- Links shoulder and elbow of a robot arm, held from one side only.
- Datum: shoulder axis, on the shoulder reducer's output face. The elbow reducer's output face lies in the same plane, 790 mm along.
- Shoulder output: 156 spigot, 6 mm high; M10 threads, twelve on a 124 circle in three groups of four, three on a 72 circle.
- Elbow output: 110 spigot, 6 mm high; twelve M8 screws come through it on an 84 circle.
- Grease ways in the output faces, 6.5 mm, each led to an M8 port on the arm's outside. With the arm upright: two at the shoulder on the 124 circle, 53.7 each side of the centre line and 31 below the axis; one at the elbow on the 84 circle, 39.5 behind the centre line and 14.4 above the axis.
- The reducers' fixed cases, 224 and 165 across, end 6 mm on the machine side of the plane.
- Buffer pin: 25 mm, on the centre line at 201, held by an M12 screw. The buffer's seat is 43 mm on the machine side, and the pin goes 40 mm deeper. It takes 23 kN sideways; in a crash it bends at about 38 kN, and the arm must outlast it.
- Cable cover outside: M8 screws at 204 and 604, 44 each side.
- Peak torque: 3,300 N m at the shoulder, 1,250 at the elbow. Beyond the elbow, 73 kg hang 105 mm to the machine side.
- 300 a year.

The load hangs beside the arm, so the arm is twisted as well as bent: 73 × 9.81 × 0.146 = 105 N m about its middle. A closed box resists twist far better than an open rib section, and a cored sand casting makes one in a single piece. Ductile iron keeps it stiff and tough.

The box is about 160 by 88 mm at mid-length, with walls of 8 to 9 mm. Round holes in the inner face hold the core and let the sand out.

At the shoulder a pocket in the outer face sinks the screw heads and leaves 43 mm of solid metal under them. Twelve M10 screws at 40 kN carry 12 × 40 × 0.062 × 0.15 = 4.5 kN m by friction.

The buffer's boss gets a 16 mm wall, a wide blend, and a post to the far wall, which spread its blow. Where the blend begins, 47 mm from the middle of the buffer, the boss is 50 across with a 25 bore. In a crash it is bent there to 38,000 × 47 / 11,300 = 158 MPa, which the blend's 8 mm radius raises about 1.4 times, to 221 MPa. The iron yields at about 250, so the boss is elastic to 38 × 250 / 221 = 43 kN, and the pin gives first. The inner face stands 1 mm clear of the fixed cases.

The part in FreeCAD (millimetres):

```python
"""Lower arm, upright. The shoulder axis (J2) is the y axis, and the elbow (J3) lies up z; x points forward.
The reducers' output faces lie at y = -105, and the machine side is +y."""

import math
import FreeCAD as App
import Part
from FreeCAD import Vector

ARM_LENGTH = 790
DRAFT, STOCK, LEAD_IN = 0.022, 3, 0.5
PITCH = {3: 0.5, 4: 0.7, 5: 0.8, 6: 1, 8: 1.25, 10: 1.5, 12: 1.75, 16: 2}
CLEAR = {3: 3.4, 4: 4.5, 5: 5.5, 6: 6.6, 8: 9, 10: 11, 12: 13.5, 16: 18}
GLANDS = {1.5: (2, 1.15), 2: (2.5, 1.6)}  # O-ring cord: the groove's width and depth, for a squeeze of 23 and 20 %
CARRIER_Y = -105
ARM_IN = -100
ARM_PARTING = -140
ARM_OUT = -190
POCKET_Y = -148
J2_OD = 224
J2_CARRIER = 156
ARM_WALL, CORE_HOLE_D, CORE_HOLES_Z, BUFFER_Z, BUFFER_Y = 8, 40, (264, 437, 612), 201, -62
BUFFER_BOSS = 48
SPARE_BUFFER_AT = (46, 189)
BUFFER_PIN_D = 25
BUFFER_SPIGOT = 40
BUFFER_WALL = 16
BUFFER_POST = (72, 36)
ARM_PAD_X, ARM_PAD_HALF = 126, 20
J3_OD = 165
J3_CARRIER = 110
J3_CARRIER_CIRCLE = 84


def lift(view, u, v, h):
    """The point (u, v) of a view, h along the third axis."""
    return Vector(*{"xy": (u, v, h), "xz": (u, h, v), "yz": (h, u, v)}[view])


def contour(corners, inset=0.0):
    """Start, middle and end of each rounded corner (u, v, radius) of an outline, moved inward by inset."""
    p = [Vector(u, v, 0) for u, v, _ in corners]
    hand = math.copysign(1, sum(a.cross(b).z for a, b in zip(p, p[1:] + p[:1])))
    arcs = []
    for k, (_, _, r) in enumerate(corners):
        a, b = (p[k] - p[k - 1]).normalize(), (p[(k + 1) % len(p)] - p[k]).normalize()
        turn = math.atan2(a.cross(b).z, a.dot(b))
        tip = p[k] + Vector(-a.y - b.y, a.x + b.x, 0) * (hand * inset / (1 + a.dot(b)))
        r = max(r - math.copysign(1, turn * hand) * inset, 1) if r else 0
        leg = r * math.tan(abs(turn) / 2)
        arcs.append((tip - a * leg, tip + (b - a).normalize() * (r / math.cos(turn / 2) - r), tip + b * leg))
    return arcs


def outline(view, corners, h=0.0, inset=0.0):
    arcs = [[lift(view, q.x, q.y, h) for q in arc] for arc in contour(corners, inset)]
    edges = []
    for arc, following in zip(arcs, arcs[1:] + arcs[:1]):
        if (arc[0] - arc[2]).Length > 1e-6:
            edges.append(Part.Arc(*arc).toShape())
        if (arc[2] - following[0]).Length > 1e-6:
            edges.append(Part.LineSegment(arc[2], following[0]).toShape())
    return Part.Wire(edges)


def block(view, corners, levels, edge=(0, 0)):
    """A loft through levels (h, inset) or (h, inset, other corners), its two ends rounded by edge."""
    body = Part.makeLoft([outline(view, (level + (corners,))[2], *level[:2]) for level in levels], True, True)
    axis = lift(view, 0, 0, 1)
    for end, radius in zip((0, -1), edge):
        if radius:
            face = sorted(body.Faces, key=lambda f: f.CenterOfMass.dot(axis))[end]
            body = body.makeFillet(radius, face.Edges)
    return body


def drafted(low, parting, high):
    """Levels that lean in from the parting."""
    return [(h, abs(h - parting) * DRAFT) for h in sorted({low, min(max(parting, low), high), high})]


def oblong(u0, u1, v0, v1, r=0):
    return [(u0, v0, r), (u1, v0, r), (u1, v1, r), (u0, v1, r)]


def boss(top, out, d, high, slope=0.05):
    """A round boss, d across at its top, that widens toward its foot."""
    cone = Part.makeCone(d / 2, d / 2 + high * slope, high)
    cone.Placement = App.Placement(Vector(*top), App.Rotation(Vector(0, 0, 1), Vector(*out) * -1))
    return cone


def circle(d, angles, u=0, v=0):
    """Places on a pitch circle."""
    return [(u + d / 2 * math.cos(math.radians(a)), v + d / 2 * math.sin(math.radians(a))) for a in angles]


def spaced(count, first=0):
    return [first + 360 * k / count for k in range(count)]


def grid(us, vs):
    return [(u, v) for u in us for v in vs]


VIEWS = {"x": "yz", "y": "xz", "z": "xy"}


def on(name, h, u=0, v=0):
    """A place on the plane that looks toward name ("+x" ... "-z") at h, z out of it."""
    view = VIEWS[name[1]]
    return App.Placement(lift(view, u, v, h), App.Rotation(Vector(0, 0, 1), lift(view, 0, 0, int(name[0] + "1"))))


def holes(name, h, points, d, depth, kind="through", head=(), above=0):
    """Like holes in a face. kind: through, blind, tap, tap through. head: counterbore (d, depth). above: metal over the face."""
    steps = [head] if head else []
    drill = round(d - PITCH[d], 2) if kind.startswith("tap") else d
    if kind == "tap":
        steps += [(d, depth), (drill, depth + 3 * PITCH[d])]
    elif kind == "blind":
        steps += [(d, depth)]
    else:
        steps += [(d, depth + 0.5)]
    tool = stepped(steps, above, 0.3 * drill)
    return [tool.transformed(on(name, h, u, v).toMatrix()) for u, v in points]


def seat(name, h, point, d, depth):
    """A bore that something is seated in, led in at its mouth."""
    return stepped([(d, depth)], 0, 0, LEAD_IN).transformed(on(name, h, *point).toMatrix())


def pocket(name, h, corners, high):
    """An outline milled down to the plane from high above it."""
    view = VIEWS[name[1]]
    return Part.Face(outline(view, corners, h)).extrude(lift(view, 0, 0, int(name[0] + "1") * high))


def slot(name, h, a, b, wide=2, deep=1):
    """A slot in a face, along u or v from one point to the other; at its usual size, the zero mark of an axis."""
    r = wide / 2
    corners = oblong(min(a[0], b[0]) - r, max(a[0], b[0]) + r, min(a[1], b[1]) - r, max(a[1], b[1]) + r, r)
    return pocket(name, h - int(name[0] + "1") * deep, corners, deep + 1)


def round_groove(at, bore, cord=1.5):
    """An O-ring's groove in a face."""
    r = (bore + cord) / 2
    wide, deep = GLANDS[cord]
    base = Vector(0, 0, -deep)
    ring = Part.makeCylinder(r + wide / 2, deep, base).cut(Part.makeCylinder(r - wide / 2, deep, base))
    return ring.transformed(at.toMatrix())


def lubricant_port(name, h, point, wall):
    """An M8 port with the spot face of its sealing ring, and the drilling through the wall behind it."""
    return holes(name, h, [point], 8, 13, "tap", (16, 2), 1) + holes(name, h, [point], 6, wall)


def stepped(steps, above, point, lead=0):
    profile, z = [(0, above)], above
    for d, depth in steps:
        profile += [(d / 2 + lead, z), (d / 2, z - lead), (d / 2, -depth)]
        z, lead = -depth, 0
    corners = [Vector(r, 0, h) for r, h in dict.fromkeys(profile + [(0, z - point)])]
    return Part.Face(Part.makePolygon(corners + corners[:1])).revolve(Vector(0, 0, 0), Vector(0, 0, 1), 360)


def cut_out(at, size, r=2):
    return oblong(at[0] - size[0] / 2, at[0] + size[0] / 2, at[1] - size[1] / 2, at[1] + size[1] / 2, r)


def groups(offsets, first=90):
    """Angles of a reducer's carrier screws, between its three cranks."""
    return [a + b for a in spaced(3, first) for b in offsets]


def square(half, r=0, u=0, v=0):
    return oblong(u - half, u + half, v - half, v + half, r)


ARM_HALF = [(122, -122, 121), (122, 40, 122), (85, 150, 260), (80, 440, 2000), (82, ARM_LENGTH + 82, 81)]
ARM = ARM_HALF + [(-u, v, r) for u, v, r in ARM_HALF[::-1]]
ARM_DISH = oblong(-38, 38, ARM_LENGTH - 54, ARM_LENGTH + 38, 30)  # sunk in the outer face, over J3
J2_CARRIER_POINTS = circle(124, groups((-30, -10, 10, 30), 30)) + circle(72, groups((0,), 30))
J3_CARRIER_POINTS = circle(J3_CARRIER_CIRCLE, groups((-33, -11, 11, 33)))
GREASE_POINTS = circle(124, (210, 330))
DUCT_POINTS = grid((-44, 44), (204, 604))
J2_CARRIER_HOLES = holes("-y", POCKET_Y - 2, J2_CARRIER_POINTS, CLEAR[10], CARRIER_Y - POCKET_Y + 2, head=(19, 2), above=2)
GREASE_TAPS = holes("-y", POCKET_Y - 16, GREASE_POINTS, 8, 14, "tap", (18, 1), 2)
DUCT_TAPS = holes("-y", ARM_OUT, DUCT_POINTS, 8, ARM_WALL, "tap through", above=1)
BUFFER_SOCKET = seat("+y", BUFFER_Y, (0, BUFFER_Z), BUFFER_PIN_D, BUFFER_SPIGOT)
BUFFER_TAP = holes("+y", BUFFER_Y - BUFFER_SPIGOT, [(0, BUFFER_Z)], 12, 20, "tap")
ARM_EARTH_AT = (12, 350)  # under the cable cover
ARM_EARTH_TAP = holes("-y", ARM_OUT, [ARM_EARTH_AT], 5, ARM_WALL, "tap through", (18, 1), 1)
J3_GREASE_POINT, J3_GREASE_Y = circle(J3_CARRIER_CIRCLE, (160,))[0], -122  # the old grease of J3 leaves through its carrier and the arm's back
J3_GREASE_WAY = holes("+y", CARRIER_Y, [(J3_GREASE_POINT[0], ARM_LENGTH + J3_GREASE_POINT[1])], 6.5, CARRIER_Y - J3_GREASE_Y + 4, "blind")
J3_OUTLET = lubricant_port("-x", -81, (J3_GREASE_Y, ARM_LENGTH + J3_GREASE_POINT[1]), 41)
BRACKET_HOLES = [hole for name, y, wall in (("-y", ARM_OUT, ARM_WALL), ("+y", ARM_IN - 2, BUFFER_WALL))
                 for hole in holes(name, y, grid((-44, 44), (224, 584)), CLEAR[6], wall + 3)]  # for a hose bracket's through bolts
GREASE_WAYS = holes("+y", CARRIER_Y, GREASE_POINTS, 6.5, 32, "blind", (12.5, GLANDS[2][1]))
J3_CARRIER_GROOVES = [round_groove(on("+y", CARRIER_Y, 0, ARM_LENGTH), bore, 2) for bore in (62, 98)]
LOWER_ARM_CUTS = [
    pocket("+y", BUFFER_Y, square(32, 0, 0, BUFFER_Z), STOCK + 1),
    pocket("+y", ARM_IN, oblong(-114, ARM_PAD_X + 4, -114, 114), STOCK + 1),
    pocket("+y", ARM_IN, square(82, 0, 0, ARM_LENGTH), STOCK + 1),
    seat("+y", ARM_IN, (0, 0), J2_CARRIER, ARM_IN - CARRIER_Y),
    seat("+y", ARM_IN, (0, ARM_LENGTH), J3_CARRIER, ARM_IN - CARRIER_Y),
    pocket("+y", ARM_PARTING - 1, oblong(ARM_PAD_X, ARM_PAD_X + 26, -40, 40, 11), ARM_IN - ARM_PARTING + 1),  # the gate is milled off the pad
    slot("+y", ARM_IN, (J2_OD / 2, 0), (ARM_PAD_X, 0)),
    slot("+y", ARM_IN - 2, *[(0, ARM_LENGTH - J3_OD / 2 - z) for z in (0, 14)]),
    BUFFER_SOCKET, *J3_CARRIER_GROOVES,
]
LOWER_ARM_HOLES = [
    *holes("+y", CARRIER_Y, [(u, ARM_LENGTH + v) for u, v in J3_CARRIER_POINTS], 8, 17, "tap"),
    *J3_GREASE_WAY,
    *BUFFER_TAP, *holes("+y", ARM_IN + 9, [SPARE_BUFFER_AT], 12, BUFFER_WALL + 12, "tap through", above=1),  # for a second buffer
    *J2_CARRIER_HOLES, *GREASE_TAPS, *holes("-y", POCKET_Y - 16, GREASE_POINTS, 6.5, 30, "blind"), *GREASE_WAYS,
    *DUCT_TAPS, *ARM_EARTH_TAP, *J3_OUTLET,
]


def buffer_boss():
    """It stands on z = 0, in a wide blend."""
    high = BUFFER_Y + STOCK - ARM_IN + 2
    foot = BUFFER_BOSS / 2 + high * DRAFT
    profile = outline("xz", [(0, -2, 0), (foot + 8, -2, 0), (foot + 8, -0.5, 0), (foot, 0.5, 8), (BUFFER_BOSS / 2, high, 0), (0, high, 0)])
    return Part.Face(profile).revolve(Vector(0, 0, 0), Vector(0, 0, 1), 360)


def lower_arm_body():
    origin, y_axis = Vector(0, 0, 0), Vector(0, 1, 0)
    reach = math.hypot(*GREASE_POINTS[0])
    body = block("xz", ARM, [(ARM_OUT, 20), (ARM_OUT + 30, 0.5), (ARM_PARTING, 0), (ARM_IN - 2, 1)], (6, 8))
    body = body.cut(block("xz", [(-88, -88, 87), (88, -88, 87), (88, 72, 14), (-88, 72, 14)], [(ARM_OUT - 1, 0), (POCKET_Y - 2, 4)], (0, 5)))
    grease_boss = boss((-reach, POCKET_Y - 16, 0), (0, -1, 0), 26, 16)  # its seam faces the hub, where the rib covers it
    body = body.fuse([grease_boss.rotated(origin, y_axis, -math.degrees(math.atan2(-v, -u))) for u, v in GREASE_POINTS])
    body = body.fuse([boss((0, ARM_IN + STOCK, z), (0, 1, 0), d, 8) for z, d in ((0, J2_OD - 2), (ARM_LENGTH, J3_CARRIER + 32))])
    body = body.fuse(boss(lift("xz", *SPARE_BUFFER_AT, ARM_IN + 9), (0, 1, 0), 26, 14))
    feet = [e for e in body.Edges if len(e.Vertexes) == 1 and isinstance(e.Curve, Part.Circle)
            and e.Curve.Radius < 40 and round(e.Curve.Center.y) in (ARM_IN - 2, POCKET_Y - 2)]
    body = body.makeFillet(3, feet)
    body = body.fuse(buffer_boss().transformed(on("+y", ARM_IN - 2, 0, BUFFER_Z).toMatrix()))
    body = body.cut(block("xz", ARM_DISH, [(ARM_OUT - 1, 0), (ARM_OUT + 3, 2)]))
    rib = block("xz", oblong(-7, reach, -7, 7, 5), [(POCKET_Y - 10, 0.5), (POCKET_Y, 0)], (2, 0))
    body = body.fuse([rib.rotated(origin, y_axis, -math.degrees(math.atan2(v, u))) for u, v in GREASE_POINTS])  # from the hub's middle to each grease boss
    pad = block("xz", oblong(100, ARM_PAD_X + 2, -ARM_PAD_HALF, ARM_PAD_HALF, 3), drafted(ARM_PARTING, ARM_PARTING, ARM_IN + STOCK - 1))
    return body.fuse(pad)  # the pad of J2's zero mark runs on to the parting


def lower_arm_core():
    """The arm's hollow, held by prints through the round holes of its inner face"""
    back = ARM_OUT + ARM_WALL

    def room(z, half, y):
        return (z, 0, [(18 - half, back, 6), (half - 18, back, 6), (half, back + 26, 6), (half, y, 6), (-half, y, 6), (-half, back + 26, 6)])

    front = ARM_IN - 2 - ARM_WALL
    thick = front + ARM_WALL - BUFFER_WALL
    core = block("xy", None, [room(88, 88, front - 14), room(160, 76, thick), room(228, 75, thick), room(256, 74, front), room(440, 71, front), room(700, 72, front), room(730, 72, front - 24),
                              room(812, 68, front - 24), room(848, 38, front - 24)], (4, 4))
    core = core.cut(block("xz", cut_out((0, BUFFER_Z), BUFFER_POST, 17), [(ARM_OUT, 7), (ARM_IN, 0)]))
    post_ends = []
    for e in core.Edges:
        c = e.CenterOfMass
        if abs(c.x) < BUFFER_POST[0] / 2 + 1 and abs(c.z - BUFFER_Z) < BUFFER_POST[1] / 2 + 1 and min(abs(c.y - back), abs(c.y - thick)) < 0.01:
            post_ends.append(e)
    core = core.makeFillet(5, post_ends)
    return core.fuse([boss((0, ARM_IN + 30, z), (0, 1, 0), CORE_HOLE_D - 1.5, 70, DRAFT) for z in (*CORE_HOLES_Z, ARM_LENGTH)])


arm = lower_arm_body().cut(lower_arm_core())
# Faces, pockets and bores one by one, then all holes
for tool in LOWER_ARM_CUTS:
    arm = arm.cut(tool)
arm = arm.cut(LOWER_ARM_HOLES + BRACKET_HOLES)

result = arm.removeSplitter()
Part.show(result)
```
